At the nose of a tracked robot, a pair of these uprights carries the shaft that tilts the front tracks and the actuator that turns it. Measured from the shaft's axis, forward and up: the hull's front wall, 8 mm steel plate, has its face at -125; the actuator hangs on a 16 mm shoulder screw at (-20, 295). The shaft runs in a flanged bush, 56 mm outside, with 20 mm of barrel to seat. The actuator's other pin sits on a lever of 100 mm that swings between the uprights; its 24 mm head must pass through from the side when it stands at (-99.8, -7). The actuator pushes or pulls with 12 kN, shared by the pair. It works outdoors, and 20 are needed a year.

Six kilonewtons run from the screw to the shaft, so one plate should join both and keep this force out of the wall. I cut it from 20 mm S355 by laser, as thick as the bush's barrel is long. Behind the actuator the plate narrows to a 45 mm spine. The force passes up to 69 mm beside its middle: 414 N m on 6,750 mm³ is 61 MPa, and 68 with the direct pull. Inner corners have 22 mm radii.

Two tabs, 40 mm high, reach 5 mm into the wall and place the plate for welding. Welding pulls it, so the 56 mm seat is bored and the 16 mm hole reamed afterwards, in line with the other upright. On the screw's hole 6 kN press with 19 MPa. A 26 mm hole lets the lower pin's head through.

CAD program (CadQuery, mm):

```python
"""Nose cheek. Carries both the tilt shaft and the actuator, so that the actuator's force stays out of the hull's wall."""

from math import cos, radians, sin
import cadquery as cq

FRONT_ANGLE = 29
HULL_FRONT = 145
WALL = 8
WHEEL_Z = 115
FRONT_Y = 270
TRUNNION = (250, 410)
LEVER_R = 100
LEVER_ANGLE = 155
NOSE_T = 20
NOSE_SPINE = 45
NOSE_TABS, NOSE_TAB_H = (150, 390), 40


def polar(r, angle, centre=(0, 0)):
    return centre[0] + r * cos(radians(angle)), centre[1] + r * sin(radians(angle))


back, (y, z) = HULL_FRONT - FRONT_Y, (TRUNNION[0] - FRONT_Y, TRUNNION[1] - WHEEL_Z)
tabs = (
    cq.Workplane("XY")
    .pushPoints([(back, tab - WHEEL_Z) for tab in NOSE_TABS])
    .rect(WALL + 2, NOSE_TAB_H)
    .extrude(NOSE_T)
)
cheek = (
    cq.Workplane("XY")
    .polyline([(back, -35), (48, -50), (48, 40), (back + NOSE_SPINE, 92), (back + NOSE_SPINE, z - 70), (y + 24, z - 22), (y + 24, z + 24), (back, z + 24)])
    .close()
    .extrude(NOSE_T)
    .edges("|Z and (not <X)")
    .fillet(22)
    .union(tabs)
    .pushPoints([(0, 0)])
    .circle(28)
    .cutBlind(NOSE_T)
    .pushPoints([polar(LEVER_R, FRONT_ANGLE + LEVER_ANGLE)])
    .circle(13)  # way in for the actuator's pin
    .cutBlind(NOSE_T)
    .pushPoints([(y, z)])
    .circle(16 / 2)
    .cutBlind(NOSE_T)
)

result = cheek
```
